Each of a motor's twelve stator teeth needs an insulator at its rear end, which guides the coil and holds its two ends. Origin: motor axis and rear face of the stack; X along the tooth, Z rearward.

The tooth is 4 mm wide from x 15.8 to 24. Its last 2 mm of stack are 0.84 mm slimmer on every slot face. Two pegs, 1 mm across and 0.25 high, stand out of the sheet at x 18.5 and 25.3. The coil, 0.56 mm wire, lies between x 16.1 and 23.7 and builds up to 2.9 mm. Slot liners, 0.25 mm thick, lap the tooth's flanks and stand 0.5 mm out of the stack. The wound stator is potted in epoxy under vacuum.

Two 0.8 mm pins with knurled feet belong at (25.1, ±1.4); a circuit board rests on their collars at z 8.7, and a socket on its underside reaches down to z 4.5. Stay between radius 14.5 and 27.5, within 30 degrees.

At least 2.5 mm of creepage from wire to iron; 220 V; hot winding. 480,000 a year.

Glass-filled PBT insulates, stays stiff when hot, and moulds into thin walls. The cap is a bridge between two flanges, 4.5 mm high, which just reaches the socket. The bridge is 1.1 mm thick, and its edges are rounded by 0.6 mm so the wire bends gently.

A skirt, 0.8 mm thick and 1.9 mm long, goes down into the room that the slimmer sheets leave. It locates the cap and lies under the liners' ends. Down the tooth's flank this makes 2.65 mm of creepage: 0.25 mm over the liner's end, 0.5 mm down to the stack and 1.9 mm along the skirt.

Round the ends of the flanges the way is shorter. At worst it is 0.54 mm from the coil's side to the outer flange's corner and 0.98 mm on to the yoke, 1.5 mm in all. Bare, the cap misses the 2.5 mm there by 1 mm, so the potting must fill these gaps without voids before the motor is put on 220 V.

The outer flange, 11.2 mm, is wider than the coil. The inner, 7.2 mm, is a little narrower than the coil, so that it clears the next tooth's cap. A shelf in the outer flange, 2.6 mm up, leaves the pins free for the coil's ends to be wrapped on. The pin holes are 0.79 mm for a press fit, in which the pins' knurls bite, and blind, with 0.9 mm of plastic under them. Two pits clear the pegs.

CAD program (build123d, mm):

```python
"""Terminal cap. The rear insulator: a shelf in its outer flange carries the two pins that the winder wraps the coil's ends on."""

from build123d import *

TOOTH_W = 4
SLOT_TOP = 15.8
SLOT_FLOOR = 24
DIMPLE_D = 1
DIMPLE_H = 0.25
STATOR_DIMPLES = [(18.5, 0), (25.3, 0)]
CAP_H = 4.5
CAP_BRIDGE = 1.1
CAP_OUTER_W = 11.2
CAP_INNER_W = 7.2
CAP_INNER = 14.8
CAP_DRAFT = 1
SKIRT_T = 0.8
SKIRT_L = 1.9
TERMINAL_CAP_D, PIN_SHELF, PIN_SHELF_W, PIN_FOOT = 52.8, 2.6, 5.4, 0.9
PIN_D = 0.8
PIN_GRIP = 0.01
PINS = [(25.1, -1.4), (25.1, 1.4)]  # start and finish of each coil
COIL_R = 0.6
LOW = (Align.CENTER, Align.CENTER, Align.MIN)


def insulator(outside):
    """A bridge under the coil between two flanges, with a skirt down each flank of the tooth, which locates it and laps the liner."""
    flank, top, floor = TOOTH_W / 2 - SKIRT_T, SLOT_TOP - SKIRT_T, SLOT_FLOOR + SKIRT_T
    with BuildPart() as cap:
        with BuildSketch():
            Circle(outside / 2)
            with Locations((SLOT_FLOOR, 0)):
                Rectangle(4, CAP_OUTER_W, align=(Align.MIN, Align.CENTER), mode=Mode.INTERSECT)
            with Locations((CAP_INNER, 0)):
                Rectangle(SLOT_TOP - CAP_INNER, CAP_INNER_W, align=(Align.MIN, Align.CENTER))
        extrude(amount=CAP_H, taper=CAP_DRAFT)
        with BuildSketch(Plane.YZ.offset(SLOT_TOP - 0.3)) as bridge:
            Trapezoid(TOOTH_W, CAP_BRIDGE, 90 - CAP_DRAFT, align=(Align.CENTER, Align.MIN))
            fillet(bridge.vertices().group_by(Axis.Y)[-1], COIL_R)
        extrude(amount=SLOT_FLOOR - SLOT_TOP + 0.6)
        with BuildSketch() as skirt:
            Polygon((top, flank), (floor, flank), (floor, CAP_OUTER_W / 2), (SLOT_FLOOR, CAP_OUTER_W / 2), (SLOT_FLOOR, TOOTH_W / 2),
                    (SLOT_TOP, TOOTH_W / 2), (SLOT_TOP, CAP_INNER_W / 2), (top, CAP_INNER_W / 2), align=None)
            fillet(skirt.vertices().group_by(Axis.Y)[0], 0.3)
            mirror(about=Plane.XZ)
        extrude(amount=SKIRT_L, dir=(0, 0, -1))
    return cap.part


with BuildPart() as cap:
    add(insulator(TERMINAL_CAP_D))
    with BuildSketch(Plane.YZ.offset(SLOT_FLOOR - 1)), Locations((0, PIN_SHELF)):
        Trapezoid(PIN_SHELF_W, CAP_H, 92, align=(Align.CENTER, Align.MIN))
    extrude(amount=5, mode=Mode.SUBTRACT)
    with Locations((0, 0, PIN_FOOT)), Locations(*PINS):
        Cylinder((PIN_D - PIN_GRIP) / 2, PIN_SHELF, align=LOW, mode=Mode.SUBTRACT)
    with Locations(*STATOR_DIMPLES):
        Cylinder(DIMPLE_D / 2 + 0.1, DIMPLE_H + 0.05, align=LOW, mode=Mode.SUBTRACT)

result = cap.part
```
